- Datum: the flat top of a bushing's porcelain body, 108 mm across with a 52 mm bore.
- A porcelain cap, also 108 mm across, is drawn down over it by a nut on a 48 mm copper stem. The cap's flat underside runs from 62.4 to 102 mm diameter.
- An O-ring of 8 mm cord lies round the stem, 64 mm across outside. It is squeezed correctly when the cap stands 4 mm above the datum.
- This piece lies between the two porcelains, outside the O-ring. It holds that distance and spreads the nut's force over fired faces that aren't quite flat.
- It meets warm mineral oil if the O-ring weeps, and weather from outside.
- Needed: 600 a year, three on each transformer.

Two fired faces need something soft between them, or the nut's force lands on a few high spots. Oil-proof NBR sheet does this. Plain NBR cracks in ozone and sunlight, though, and the ring's outer edge is open to both, so the sheet has to be ordered in an ozone-resistant grade, such as an NBR/PVC blend.

The sheet is 5 mm thick. Drawn down to the 4 mm that the O-ring wants, it is squeezed by 20%.

The bore is 65 mm, which clears the O-ring by 0.5 mm all round until the nut is tightened. At 4 mm the rubber has spread by some 2.3 mm at each edge, so it then bears on the O-ring, which can give into the 2 mm gap round the stem. The outside is 102 mm, the edge of the cap's flat. That leaves a ring 18.5 mm wide.

It is a plain flat ring, and at 600 a year a steel-rule die blanks it in one stroke. Only the nut sets the squeeze, so the fitter has to stop at the 4 mm gap.

The part in OpenSCAD (millimetres):

```openscad
// Phase cap gasket.

$fn = 192;

stem = 48;
cap_d = 108;
cap_gasket = 5;
cord = 8;

outside = cap_d - 6;
bore = stem + 2 * cord + 1;
height = cap_gasket;

eps = 0.01;

difference() {
    cylinder(h = height, d = outside);
    translate([0, 0, -eps])
        cylinder(h = height + 2 * eps, d = bore);
}
```
